- Carries a folding aerial mast on a robot's deck, stops it at both ends of its swing and takes its lock.
- Datum: the point on the foot's underside below the pivot; x across, y to the rear.
- Mast socket: 24 mm round with flats 22 mm apart, reaching 10 mm below the pivot. It turns on two 6 mm shoulder screws, one from each side.
- The mast leans 13° forward in use and 83° folded.
- The lock is a spring plunger with an M8 thread, 6.3 mm long. Its pin enters the socket 16 mm above the pivot along the mast.
- Deck: M3 screws from below at (±14, ±13); leads pass at (0, 4) through a 12 mm hole. A 1 mm rubber gasket between foot and deck grips the leads and keeps rain out of the hole.
- A spring in the mast limits knocks to about 5.5 N m.
- Rain and grit; 40 a year.

The socket needs a cheek on each side, so the foot is a fork, milled from 6061 and anodised. Its slot is 22.05 mm wide for the 22 mm flats. The cheeks, 6.5 mm thick, hold the plunger's whole thread and the deck screws.

One edge does both stops. It lies 14.65 mm from the pivot, midway between the two positions in angle. The socket's round side, 12 mm from its axis, meets it at 13° and again at 83°, because 14.65 × cos 35° = 12.

The socket's lower corner swings at √(12² + 10²) = 15.6 mm. With the pivot 21 mm up and a 4 mm floor there are 17 mm, so it passes. The slot is open to the rear for this swing.

A knock of 5.5 N m puts 5.5 / 0.016 = 344 N on the lock's pin, or 7 MPa on the cheek. A 16 mm hole in the floor leaves the leads loose as the mast folds.

The model, in CadQuery:

```python
"""Mast foot. The origin is on the pivot's axis, 21 mm above the brief's datum."""

import math
import cadquery as cq


def polar(radius, angle, centre=(0, 0)):
    return centre[0] + radius * math.cos(math.radians(angle)), centre[1] + radius * math.sin(math.radians(angle))


def grid(x, y):
    return [(x, y), (-x, y), (-x, -y), (x, -y)]


FOOT_H = 21
MAST_LEAN = 13
MAST_FOLD = 70
FOOT_W, FOOT_L, FOOT_FLOOR, FOOT_SCREWS, CABLE_HOLE, CABLE_D = 35, 44, 4, grid(14, 13), (0, 4), 16
SOCKET_D = 24
SOCKET_FLATS = 22
PIVOT_D = 6
LOCK_R = 16
LOCK_THREAD = 8
STOP_EDGE = polar(SOCKET_D / 2 / math.cos(math.radians(MAST_FOLD / 2)), 180 + MAST_LEAN + MAST_FOLD / 2)
FOOT_THREAD = 7
COARSE = {3: 0.5, 4: 0.7, 5: 0.8, 6: 1, 8: 1.25, 12: 1.75}


def wraps(*circles):
    """The arcs of the convex outline round circles (x, y, radius), anticlockwise: circle, first angle, turn, next circle."""
    def leave(now, angle):
        ways = [((math.degrees(math.atan2(c[1] - now[1], c[0] - now[0]) - math.acos((now[2] - c[2]) / gap)) - angle) % 360, c)
                for c in circles if (gap := math.dist(now[:2], c[:2])) > abs(now[2] - c[2])]
        return min(ways)
    now = max(circles, key=lambda c: polar(c[2], 1, c)[0] + polar(c[2], 1, c)[1] * math.tan(math.radians(1)))
    turn, now = leave(now, 1)
    angle, total, arcs = 1 + turn, 0, []
    while total < 359.99:
        turn, following = leave(now, angle)
        arcs.append((now, angle, turn, following))
        angle, total, now = angle + turn, total + turn, following
    return arcs


def hull(plane, *circles):
    """The convex outline round circles (x, y, radius)."""
    arcs = wraps(*circles)
    first, start = arcs[0][:2]
    outline = cq.Workplane(plane).moveTo(*polar(first[2], start, first))
    for now, angle, turn, following in arcs:
        outline = outline.threePointArc(polar(now[2], angle + turn / 2, now), polar(now[2], angle + turn, now))
        outline = outline.lineTo(*polar(following[2], angle + turn, following))
    return outline.close()


def tapped(diameter, depth, z, places):
    """Blind threads up from z, drilled two pitches deeper."""
    base = cq.Workplane("XY", origin=(0, 0, z)).pushPoints(places)
    thread = base.circle(diameter / 2).extrude(depth)
    drill = (
        cq.Workplane("XY", origin=(0, 0, z))
        .pushPoints(places)
        .circle((diameter - COARSE[diameter]) / 2)
        .extrude(depth + 2 * COARSE[diameter])
    )
    return thread.union(drill)


FOOT_SLOT, TAIL_CORNER, LOCK = SOCKET_FLATS + 0.05, 4.5, polar(LOCK_R, 90 + MAST_LEAN)


def make_mast_foot():
    foot = hull(
        "YZ",
        (0, 0, 11),
        (*LOCK, 7.5),
        *[(s * (FOOT_L / 2 - 2), -FOOT_H + 0.5, 2) for s in (1, -1)],
    ).extrude(FOOT_W / 2, both=True)
    foot = foot.intersect(
        cq.Workplane("XY", origin=(0, 0, -FOOT_H)).box(100, 100, 4 * FOOT_H, centered=(True, True, False))
    )

    slot = cq.Workplane("XY", origin=(0, 0, STOP_EDGE[1])).box(
        FOOT_SLOT, 2 * FOOT_L, FOOT_L, centered=(True, True, False)
    )
    pocket = (
        cq.Workplane("XY", origin=(0, STOP_EDGE[0] + FOOT_L / 2, FOOT_FLOOR - FOOT_H))
        .box(FOOT_SLOT, FOOT_L, FOOT_H, centered=(True, True, False))
        .edges("|Z")
        .fillet(TAIL_CORNER)
    )
    pivot = cq.Workplane("YZ").circle(PIVOT_D / 2).extrude(FOOT_W, both=True)
    lock = (
        cq.Workplane("YZ", origin=(-FOOT_W / 2, 0, 0))
        .moveTo(*LOCK)
        .circle(LOCK_THREAD / 2)
        .extrude(FOOT_W / 2)
    )
    cable = (
        cq.Workplane("XY", origin=(0, 0, -FOOT_H))
        .moveTo(*CABLE_HOLE)
        .circle(CABLE_D / 2)
        .extrude(FOOT_FLOOR)
    )
    return (
        foot.cut(slot)
        .cut(pocket)
        .cut(pivot)
        .cut(lock)
        .cut(cable)
        .cut(tapped(3, FOOT_THREAD, -FOOT_H, FOOT_SCREWS))
    )


result = make_mast_foot()
```
